A motor's encoder and wiring need a removable cover, 3,000 a year. It fits over the rear cap's round skirt, 79.3 mm across and 9 mm long, behind a shoulder 85 mm across. Measured from that shoulder, four M2.5 threads in the skirt lie at 4.5 mm, a quarter turn apart. Plugs and wiring reach to 28 mm, and the machine leaves 59 mm. A rubber grommet with an 11 mm neck, square-sided from its centre up to the skirt's end, leaves sideways, its centre at 14 mm and 13° round from one of the threads, anticlockwise as seen from the motor; the cover must come off with the wires in place. Protection is IP40 in dry air. The motor runs on up to 80 V DC, so a metal cover must be earthed to the rear cap. The 3.8 kg motor may be stood on this cover during handling.

I choose a cup drawn from 0.91 mm DC01 sheet: it has no seam, and its closed bottom carries the motor's 37 N when it is stood upright. The outside is 81.4 mm, which leaves an inside of 79.6 mm and about 0.14 mm a side over the skirt.

The cup is 38.7 mm tall and its rim is trimmed 0.3 mm short of the shoulder, so the screws locate it and not the rim. That leaves about 10 mm under the lowest plug for the wires. The bottom corner has a 3 mm outside radius for drawing.

Four 2.9 mm holes take the M2.5 screws. The grommet's opening is an 11 mm slot with a round end, open to the rim. The cup slides straight off over the neck, and the grommet and the skirt behind it then close the slot. The rim must travel 28 mm to pass the plugs, and the machine's 59 mm leaves only 20 mm beyond the cup, so the motor must be unbolted from the machine before the cover comes off. Paint protects the steel, and serrated lock washers under two of the screws bite through it to earth the cup to the rear cap.

CAD program (FreeCAD, mm):

```python
"""Can. Drawn cup over the encoder; z = 0 under its bottom. Its slot is open to the rim, so it comes off with the wires in place."""

import FreeCAD as App
import Part
from FreeCAD import Vector

CAN_H = 39                                      # height of the rear cap's shoulder over z = 0
CAN_D, CAN_T, CAN_R = 81.4, 0.91, 3             # 20 gauge wall and closed bottom
CAN_RIM = CAN_H - 0.3                           # trimmed short of the rear cap's shoulder
CAN_SCREW_Z, CAN_SCREW_ANGLE, CAN_SCREWS, CAN_HOLE = 34.5, 77, 4, 2.9
EXIT_Z = 25
EXIT_HOLE = 11


def rounded_cylinder(radius, height, z, fillet):
    """A cylinder standing at z, with its bottom edge rounded."""
    body = Part.makeCylinder(radius, height, Vector(0, 0, z))
    bottom = [e for e in body.Edges
              if isinstance(e.Curve, Part.Circle) and abs(e.CenterOfMass.z - z) < 1e-4]
    return body.makeFillet(fillet, bottom)


out, inside = CAN_D / 2, CAN_D / 2 - CAN_T
can = rounded_cylinder(out, CAN_RIM, 0, CAN_R)
can = can.cut(rounded_cylinder(inside, CAN_RIM, CAN_T, CAN_R - CAN_T))

for i in range(CAN_SCREWS):
    hole = Part.makeCylinder(CAN_HOLE / 2, 6, Vector(out - 3, 0, CAN_SCREW_Z), Vector(1, 0, 0))
    hole.rotate(Vector(0, 0, 0), Vector(0, 0, 1), CAN_SCREW_ANGLE + i * 360 / CAN_SCREWS)
    can = can.cut(hole)

r, y = EXIT_HOLE / 2, out - 3
left, right = Vector(-r, y, EXIT_Z), Vector(r, y, EXIT_Z)
top_left, top_right = Vector(-r, y, CAN_H), Vector(r, y, CAN_H)
slot = Part.Wire([
    Part.LineSegment(top_left, left).toShape(),
    Part.Arc(left, Vector(0, y, EXIT_Z - r), right).toShape(),
    Part.LineSegment(right, top_right).toShape(),
    Part.LineSegment(top_right, top_left).toShape(),
])
can = can.cut(Part.Face(slot).extrude(Vector(0, 6, 0)))

result = can
Part.show(result)
```
